On a spraying drone, motor wires run inside the frame tubes and turn a right angle where a cross tube meets a rail. We need a part that keeps them off the drilled edge there.

Measure from the rail's axis along the cross tube, y. The rail is 22 mm outside and 20 inside, with a 13 mm hole in its wall facing the cross tube. A printed nylon spigot with a 13 mm bore runs from the rail to y = 39, where its end face is 17.7 mm across. The cross tube around it is 20 mm inside. Up to four 3 mm and two 2 mm leads pass, and plugs up to 5.5 × 4.3 mm are drawn through first. The wires shake with the rotors but put no real load on the part. It goes in from the cross tube's side before that tube is fitted. Make 80 a year.

The wires must not touch the edge of the rail's hole, so the liner is a sleeve that passes right through it. It is 12.7 mm outside, 0.3 under the bore, with a 1 mm wall that leaves 10.7 mm for leads and plugs. At the sides of the hole the rail's inner surface lies at y = 7.6, so the sleeve runs on to y = 7 and covers the edge all round.

At the other end a flange 16.7 mm across and 1.5 thick stops against the spigot's 17.7 mm face and sets the depth. Both inner mouths are rounded by 0.6 mm, because that is where the wires bend and rub. Sintered PA12 suits 80 small pieces without a mould, doesn't cut insulation, and bonds to the nylon spigot.

CAD program (CadQuery, mm):

```python
"""Tee liner. Goes through the spigot into the rail."""

import cadquery as cq

TEE_BACK = 13
SPIGOT_L = 26
LINER_D, LINER_WALL, LINER_FROM = 12.7, 1, 7  # keeps the wires off the edge of the rail's hole

r, end = LINER_D / 2, TEE_BACK + SPIGOT_L
liner = (
    cq.Workplane("XY")
    .polyline([(r - LINER_WALL, LINER_FROM), (r, LINER_FROM), (r, end), (r + 2, end), (r + 2, end + 1.5), (r - LINER_WALL, end + 1.5)])
    .close()
    .revolve(360, (0, 0, 0), (0, 1, 0))
    .edges("%CIRCLE")
    .filter(lambda e: e.radius() < r - LINER_WALL / 2)
    .fillet(0.6 * LINER_WALL)
)

result = liner
```
